A machine's keyboard lies on a hollow steel flap, which swings up through 90 degrees to shut. The mouse needs a place in the flap before it does.

- The mouse is 92 mm long, 58 mm wide and 36 mm high, and weighs 75 g.
- The flap's top sheet, 1.21 mm thick, has an opening of 98 x 40 mm. The part is welded to its underside, round the opening.
- Below that sheet, 27.5 mm are free.
- Nuts under the sheet come within 28 mm of the opening's long centre line.
- With the flap shut, a fixed panel faces it 39 mm from its top surface.
- The flap is painted after welding.
- We build 300 flaps a year.

The opening admits the mouse only on its side, so 58 mm must share the space below the flap's surface and the 39 mm in front of it. The pocket's floor lies 27 mm below the surface. The mouse then stands out by 31 mm and clears the panel by 8 mm.

It is an open box of 1.21 mm DC01, laser-cut and folded up on four sides. Outside it measures 104 x 46 mm, so its rim lies 3 mm beyond the opening all round and gives the weld a seat. Its long sides are 23 mm from the centre line, clear of the nuts. At 27 mm high it leaves half a millimetre beneath.

With the flap upright, the mouse's middle lies about 2 mm outside the opening, so it may tip. It then leans on the panel and can't fall out. The corners are relieved for folding.

The model, in CadQuery:

```python
"""Mouse pocket."""

import cadquery as cq

THIN = 1.21
BEND_R = 1.6
RECESS_LAP = 3
POCKET = (98, 40)
POCKET_DEEP = 27


def channel(plane, w, length, high, t):
    """A sheet with two opposite sides folded up, w over the outsides."""
    bend = BEND_R + t
    flat = w / 2 - bend
    return (
        cq.Workplane(plane)
        .moveTo(-flat, 0)
        .lineTo(flat, 0)
        .tangentArcPoint((w / 2, bend), relative=False)
        .lineTo(w / 2, high)
        .lineTo(w / 2 - t, high)
        .lineTo(w / 2 - t, bend)
        .tangentArcPoint((flat, t), relative=False)
        .lineTo(-flat, t)
        .tangentArcPoint((t - w / 2, bend), relative=False)
        .lineTo(t - w / 2, high)
        .lineTo(-w / 2, high)
        .lineTo(-w / 2, bend)
        .tangentArcPoint((-flat, 0), relative=False)
        .close()
        .extrude(length / 2, both=True)
    )


def pan(w, length, high, t):
    """A sheet with four sides folded up, its corners relieved and open for the weld."""
    bend = BEND_R + t
    return channel("XZ", w, length - 2 * bend, high, t).union(
        channel("YZ", length, w - 2 * bend, high, t)
    )


result = pan(*(size + 2 * RECESS_LAP for size in POCKET), POCKET_DEEP, THIN)
```
